A hinged cover protects the filmed face of a coupling half. Datum: centre of the face, z outward.

- Hinge: ears at y ±10.6 to ±12.6 with 2.4 mm holes at x −17.5, z −3. Gates 1.7 mm high open towards −x; a sprung nib leaves 1.3 mm.
- Shut, it holds to a tongue 2 mm thick, top at z −8.5, reaching x 22.3. Its slot spans x 17.9 to 20.3 at the narrowest, y 0 to 5.2.
- A key on the face rises to z 2.4.
- The body under the face is 28 mm round, with a block 17 mm wide from x −13 to 16.
- The film, 17 mm wide, comes round the hinge end and is fixed to the cover's outside.

After two halves are joined, both covers stand open by 184°, inside to inside, with the film ends on their outer sides. They must then hold together, leave their hinges only in that position, and draw both films off with about 20 N. Gloved fingers, gamma irradiation, 60,000 a year.

Leaving the hinge in one position only is a matter of the pins and the end wall. They are 2.2 mm round with flats 1.5 mm apart, set so that the flats line up with the 1.7 mm gates at 184°. A pull then snaps them past the nib. The flats line up at 4° too, but there the end wall still reaches below the face and meets the body's end after about 2 mm, before the pins are through.

The cover is injection-moulded polycarbonate, for stiff pins and a springy hook. Its plate is 1.5 mm thick and lies 2.8 mm above the face, 0.4 mm clear of the key. Side walls stiffen it; it is about 20.4 mm wide, which fits between the ears.

At the free end a hook 4 mm wide snaps through the tongue's slot with about 0.5 mm of bite, and the end wall is its spring. Beside it the tab has a slot with a ledge. The twin's hook snaps in there, so both covers pull as one.

The tab has grip ribs and a finger hollow. On the outside, a raised pad and two pegs, 0.4 mm high, stand through holes in the film and take its pull.

The part in FreeCAD (millimetres):

```python
"""Cover, shut. The face lies at z = FACE_Z, so z here is 10.5 more than from the datum on the face."""

import math

import FreeCAD as App
import Part
from FreeCAD import Vector

DRAFT = 0.6
PLATE_T = 2
FACE_Z = 10.5
HINGE_X = -17.5
HINGE_Z = 7.5
PIN_D = 2.2
PIN_END = 13.4
PIN_FLATS = 1.5
COVER_W, COVER_T, COVER_Z, COVER_TOP, COVER_X = 20.4, 1.5, 13.3, 16.3, 19
COVER_PAIRED = 184
CHEEK_X, NOSE_X = -20.9, -19
HOOK_X, HOOK_Y, HOOK_W, HOOK_BITE, HOOK_Z, HOOK_FACE_Z = 20.2, 2.6, 4, 0.6, -0.9, 0.5
SLOT_W, LEDGE_X = 12, 20.8  # the hook of the other half's cover snaps over this ledge
TAB_X, TAB_Z, TAB_T, HOLLOW_W = 36.5, PLATE_T + 0.05, 1.6, 12.8
PAD_X, PAD, PEG_X, PEG_Y, PEG_D = -8.5, (10, 10.5), -12, 7, 1.6


def turns(corners):
    """The point and radius of each corner, and the directions into and out of it."""
    points = [Vector(c[0], c[1], 0) for c in corners]
    before, after = points[-1:] + points[:-1], points[1:] + points[:1]
    return [(p, c[2] if len(c) > 2 else 0, (p - a).normalize(), (b - p).normalize())
            for c, a, p, b in zip(corners, before, points, after)]


def outline(corners):
    """A face from corners (x, y) or (x, y, radius)."""
    bends = []
    for p, r, u, v in turns(corners):
        if r > 0:
            half = u.getAngle(v) / 2
            t = r * math.tan(half)
            middle = p + (v - u).normalize() * (r / math.cos(half) - r)
            bends.append((p - u * t, middle, p + v * t))
        else:
            bends.append((p, None, p))
    edges = []
    for (start, middle, end), following in zip(bends, bends[1:] + bends[:1]):
        if middle is not None:
            edges.append(Part.Arc(start, middle, end).toShape())
        edges.append(Part.LineSegment(end, following[0]).toShape())
    return Part.Face(Part.Wire(edges))


def slab(corners, half, y=0):
    """The outline of corners (x, z), reaching half its width to each side of y."""
    face = outline(corners).rotated(Vector(0, 0, 0), Vector(1, 0, 0), 90)
    return face.translated(Vector(0, y + half, 0)).extrude(Vector(0, -2 * half, 0))


def drafted(corners, z0, z1):
    """The convex plan at z0, drawn to z1 and narrowing by the draft."""
    inset = abs(z1 - z0) * math.tan(math.radians(DRAFT))
    narrowed = []
    for p, r, u, v in turns(corners):
        q = p + (v - u) * (inset / u.cross(v).Length)
        narrowed.append((q.x, q.y, max(r - inset, 0)))
    wires = [outline(plan).translated(Vector(0, 0, z)).OuterWire for plan, z in ((corners, z0), (narrowed, z1))]
    return Part.makeLoft(wires, True, True)


def rounded(x, width, depth, radius):
    """A rounded rectangle centred on (x, 0)."""
    w, d = width / 2, depth / 2
    return outline([(x - w, -d, radius), (x + w, -d, radius), (x + w, d, radius), (x - w, d, radius)])


COVER_SIDE = [(CHEEK_X, HINGE_Z - 2, 2), (HINGE_X + 2, HINGE_Z - 2, 2), (HINGE_X + 2.1, FACE_Z + 0.3), (COVER_X - 2.2, FACE_Z + 0.3),
              (COVER_X - 2.1, TAB_Z), (COVER_X + 1.4, TAB_Z), (COVER_X + 1.2, COVER_TOP, 2.5), (CHEEK_X + 0.15, COVER_TOP, 2.5)]


def hook_window():
    """The slot in the tab: the cover's own hook hangs in one half, and that of its twin enters the other."""
    crest, y = HOOK_X + HOOK_BITE + 0.6, SLOT_W / 2
    face = outline([(COVER_X, -y), (LEDGE_X, -y), (LEDGE_X, 0), (crest, 0), (crest, y), (COVER_X, y)])
    return face.translated(Vector(0, 0, HOOK_Z)).extrude(Vector(0, 0, FACE_Z))


FILM_TAIL = PAD_X + PAD[0] / 2 + 3.2

inner, top = COVER_W / 2 - COVER_T, COVER_Z + COVER_T

# plate and end wall
plate = slab([(NOSE_X, COVER_Z, 0.7), (COVER_X - 1.4, COVER_Z, 0.5), (COVER_X - 1.1, TAB_Z), (COVER_X, TAB_Z),
              (COVER_X - 0.15, top, 2), (NOSE_X, top, 0.7)], inner + 0.5)
# rib at the film's end
rib = Part.makeBox(1, 2 * inner + 1, 1.6, Vector(FILM_TAIL + 0.4, -inner - 0.5, top - 0.8))

# side walls
section = [(inner + 0.15, TAB_Z), (COVER_W / 2 + 0.15, TAB_Z), (COVER_W / 2, COVER_TOP), (inner + 0.05, COVER_TOP), (inner, COVER_Z)]
section = Part.makePolygon([Vector(-TAB_X, y, z) for y, z in section + section[:1]])
wall = slab(COVER_SIDE, COVER_W).common(Part.Face(section).extrude(Vector(2 * TAB_X, 0, 0)))
walls = [wall, wall.mirror(Vector(0, 0, 0), Vector(0, 1, 0))]

# pull tab
tab = slab([(COVER_X - 1, TAB_Z), (28, TAB_Z, 20), (TAB_X, TAB_Z + 0.8), (TAB_X, TAB_Z + 3.6, 0.6), (TAB_X - 2.5, TAB_Z + 3.6, 0.6),
            (29, TAB_Z + TAB_T, 6), (COVER_X - 1, TAB_Z + TAB_T)], COVER_W)
grips = [Part.makeCylinder(0.6, 2 * COVER_W, Vector(27 + 2.4 * k, COVER_W, TAB_Z + 1.5 + 0.2 * k * k), Vector(0, -1, 0))
         for k in range(3)]  # grip ribs
edge = [(COVER_X - 1, COVER_W / 2 - 0.2, 0), (31, COVER_W / 2 - 0.2, 8), (TAB_X - 0.2, 7, 2)]
plan = edge + [(x, -y, r) for x, y, r in reversed(edge)]
tab = tab.multiFuse(grips).removeSplitter().common(drafted(plan, 0, FACE_Z))

cover = plate.multiFuse([rib] + walls + [tab]).removeSplitter()

# finger hollow under the tab
hollow = slab([(27.5, TAB_Z - 0.3), (TAB_X - 1.4, TAB_Z - 0.3), (TAB_X - 1.7, TAB_Z + 2.3, 0.8)], HOLLOW_W / 2)
cover = cover.cut(hollow).cut(hook_window())

# the hook snaps through the body's tongue; the end wall is its spring
hook = slab([(COVER_X - 0.5, TAB_Z + 4), (COVER_X - 0.5, TAB_Z), (COVER_X, TAB_Z), (COVER_X + 0.4, HOOK_Z - 1.4), (HOOK_X, HOOK_Z - 1.4),
             (HOOK_X + HOOK_BITE, HOOK_Z), (HOOK_X, HOOK_FACE_Z), (HOOK_X - 0.05, TAB_Z + 1)], HOOK_W / 2, HOOK_Y)

# pad and pegs that anchor the film
pad = rounded(PAD_X, PAD[0], PAD[1], 1.5).extrude(Vector(0, 0, 0.4))
pad = pad.cut(rounded(PAD_X, PAD[0] - 4, PAD[1] - 4, 0.8).extrude(Vector(0, 0, 0.4)))
pad.translate(Vector(0, 0, top))
pegs = [Part.makeCylinder(PEG_D / 2, 0.4, Vector(PEG_X, y, top)) for y in (PEG_Y, -PEG_Y)]

# hinge pins
pin_l = PIN_END - inner - 0.5
pins = []
for y in (inner + 0.5, -PIN_END):
    pin = Part.makeCylinder(PIN_D / 2, pin_l, Vector(HINGE_X, y, HINGE_Z), Vector(0, 1, 0))
    flats = Part.makeBox(PIN_D + 1, pin_l, PIN_FLATS, Vector(HINGE_X - (PIN_D + 1) / 2, y, HINGE_Z - PIN_FLATS / 2))
    pins.append(pin.common(flats).rotated(Vector(HINGE_X, 0, HINGE_Z), Vector(0, 1, 0), COVER_PAIRED))

cover = cover.multiFuse([hook, pad] + pegs + pins).removeSplitter()
cover = cover.cut(Part.makeSphere(1.6, Vector(3, 0, top + 1.2)))  # dimple

result = cover
Part.show(result)
```
